This block sits on a square bar and carries one sprung finger, which presses a roller on the wheel that draws off a tape's cover film. The lanes lie at a pitch of 15 mm, with a block in each.

Take the bar's axis as datum, with "forward" toward the wheel and "up" toward the finger, both square to the bar's sides:

- Bar: 12 mm square, its long edges rounded to a radius of 0.8 mm. The block must sit on it without play.
- Finger's hinge pin: 3 mm, 10 mm forward and 15.5 mm up. The finger's side walls stand 10.3 mm apart there, outside the hinge.
- Spring: 8 mm outside, 12 mm back, standing 9.5 mm up. It pushes with 12.5 N.
- Locating comb: a tooth 10.4 mm wide along the bar and 2 mm thick comes from below, 10 mm forward, to 7.8 mm under the axis. It sets the block's place along the bar.

The pin pulls upward with about 24 N, and the finger twists the block on the bar with 0.45 N m. We need 11,400 a year.

At 11,400 a year a mould pays, and acetal is springy enough to grip the bar. The block is a shell with 2 mm walls, open below and drafted by 0.6°. Cores across the draw form the bar's socket and the pin holes.

- **Width.** It is 14.6 mm wide at a pitch of 15 mm. The 0.4 mm left over keeps errors in width from adding up along the row.
- **Place.** The comb's tooth enters the open underside, which is 10.6 mm wide at its mouth: 0.1 mm of play on each side there.
- **Socket.** It is 11.9 mm square for the 12 mm bar, so it grips. It passes through both side walls, and its flats take the twist.
- **Hinge.** Two ears, 1.5 mm thick at the root, fit between the finger's walls. Each carries 12 N; beside the 3.2 mm hole about 6.4 mm² is left, so the stress is 2 N/mm².
- **Spring.** A rim 2.5 mm high, 8.6 mm inside, keeps the spring in its place.

The part in build123d (millimetres):

```python
"""Finger block 8."""

import math
from functools import cache
from build123d import *

BACK = (0, 1, 0)
UP = (0, 0, 1)
CUT = Mode.SUBTRACT
SIDES = (-1, 1)
DRAFT = 0.6
ROOT_CHAMFER = 0.3  # in the hidden inside corners of small mouldings
LANE_PITCH = {8: 15, 12: 20, 16: 25}
SQUARE = 12
SQUARE_R = 0.8
PIVOT_AT = (-10, 0, 15.5)
PIVOT_FREE = 3.2
FINGER_WALL = 2
FINGER_BLOCK_X0, FINGER_BLOCK_X1, FINGER_BLOCK_Z0, FINGER_BLOCK_Z1 = -17, 20, -12.5, 9.5
FINGER_SPRING_X, FINGER_GAP = 12, 0.4
FINGER_SPRING = (0.7, 8)


def outline(corners):
    """A face through corners (u, v) or (u, v, radius)."""
    runs = []
    for before, corner, after in zip(corners[-1:] + corners[:-1], corners, corners[1:] + corners[:1]):
        tip = Vector(*corner[:2])
        if len(corner) == 2:
            runs.append([tip])
            continue
        a, b = (Vector(*before[:2]) - tip).normalized(), (Vector(*after[:2]) - tip).normalized()
        half = math.acos(a.dot(b)) / 2
        leg, rise = corner[2] / math.tan(half), corner[2] / math.sin(half) - corner[2]
        runs.append([tip + a * leg, tip + (a + b).normalized() * rise, tip + b * leg])
    edges = []
    for run, following in zip(runs, runs[1:] + runs[:1]):
        if len(run) == 3:
            edges.append(Edge.make_three_point_arc(*run))
        if (following[0] - run[-1]).length > 1e-6:
            edges.append(Edge.make_line(run[-1], following[0]))
    return Face(Wire(edges))


def oblong(u0, u1, v0, v1, r):
    return [(u0, v0, r), (u1, v0, r), (u1, v1, r), (u0, v1, r)]


def prism(corners, axis, start, end, mode=Mode.ADD):
    """Sketches the corners across an axis, as (y, z), (x, z) or (x, y), and extrudes them along it."""
    start, end = sorted((start, end))
    plane = {"x": Plane.YZ.offset(start), "y": Plane.XZ.offset(-end), "z": Plane.XY.offset(start)}[axis]
    with BuildSketch(plane) as section:
        add(outline(corners))
    extrude(section.sketch, amount=end - start, dir=plane.z_dir, mode=mode)


def drafted(x0, x1, y0, y1, z0, z1, r=0, mode=Mode.ADD):
    """A pad that narrows upward with a mould's draft; its upright edges are rounded, and those of its top bevelled."""
    with BuildPart(mode=Mode.PRIVATE) as body:
        pad(x0, x1, y0, y1, z0, z1)
        draft(body.faces() - body.faces().filter_by(Axis.Z), Plane.XY.offset(z0), DRAFT)
        if r:
            fillet(body.edges().group_by(Axis.Z)[1], r)
            chamfer(body.edges().group_by(Axis.Z)[-1], 0.6 * r)
    add(body.part, mode=mode)


def pad(x0, x1, y0, y1, z0, z1, mode=Mode.ADD):
    with Locations(((x0 + x1) / 2, (y0 + y1) / 2, (z0 + z1) / 2)):
        Box(abs(x1 - x0), abs(y1 - y0), abs(z1 - z0), mode=mode)


def at(point, z_way=UP, x_way=None):
    return Plane(origin=point, x_dir=x_way, z_dir=z_way).location


def boss(d, points, way, length, mode=Mode.ADD):
    with Locations(*[at(point, way) for point in points]):
        Cylinder(d / 2, length, align=(Align.CENTER, Align.CENTER, Align.MIN), mode=mode)


def drill(d, points, way, depth):
    boss(d, points, way, depth, CUT)


def fork_half(tape):
    """Half the width of what runs between a finger's side walls."""
    return LANE_PITCH[tape] / 2 - FINGER_WALL - 0.5


BAR_SOCKET = oblong(*[s * (SQUARE - 0.1) / 2 for s in 2 * SIDES], SQUARE_R - 0.2)


def finger_block(tape):
    half, x0, x1, z0, top, wall = (LANE_PITCH[tape] - FINGER_GAP) / 2, FINGER_BLOCK_X0, FINGER_BLOCK_X1, FINGER_BLOCK_Z0, FINGER_BLOCK_Z1, FINGER_WALL
    (x, _, z), cup = PIVOT_AT, FINGER_SPRING[1] + 2 * ROOT_CHAMFER
    with BuildPart() as piece:
        for s in SIDES:
            drafted(x - 4, x + 4, s * fork_half(tape), s * (fork_half(tape) - 1.5), top, z + 4)
        fillet(piece.edges().filter_by(Axis.Y).group_by(Axis.Z)[-1], 3.5)
        drafted(x0, x1, -half, half, z0, top, wall)
        drafted(x0 + wall, x1 - wall, wall - half, half - wall, z0, top - wall, 0.8, CUT)
        boss(cup + 2, [(FINGER_SPRING_X, 0, top)], UP, 2.5)
        drill(cup, [(FINGER_SPRING_X, 0, top)], UP, 2.5)
        seat, roof = piece.faces().filter_by(Axis.Z).filter_by_position(Axis.Z, top - 0.01, top + 0.01).sort_by(SortBy.AREA)
        chamfer([edge for root in (seat.outer_wire(), *roof.inner_wires()) for edge in root.edges()], ROOT_CHAMFER)
        prism(BAR_SOCKET, "y", -half, half, CUT)
        drill(PIVOT_FREE, [(x, -half, z)], BACK, 2 * half)
    return piece.part


@cache
def make_finger_block_8():
    return finger_block(8)


result = make_finger_block_8()
```
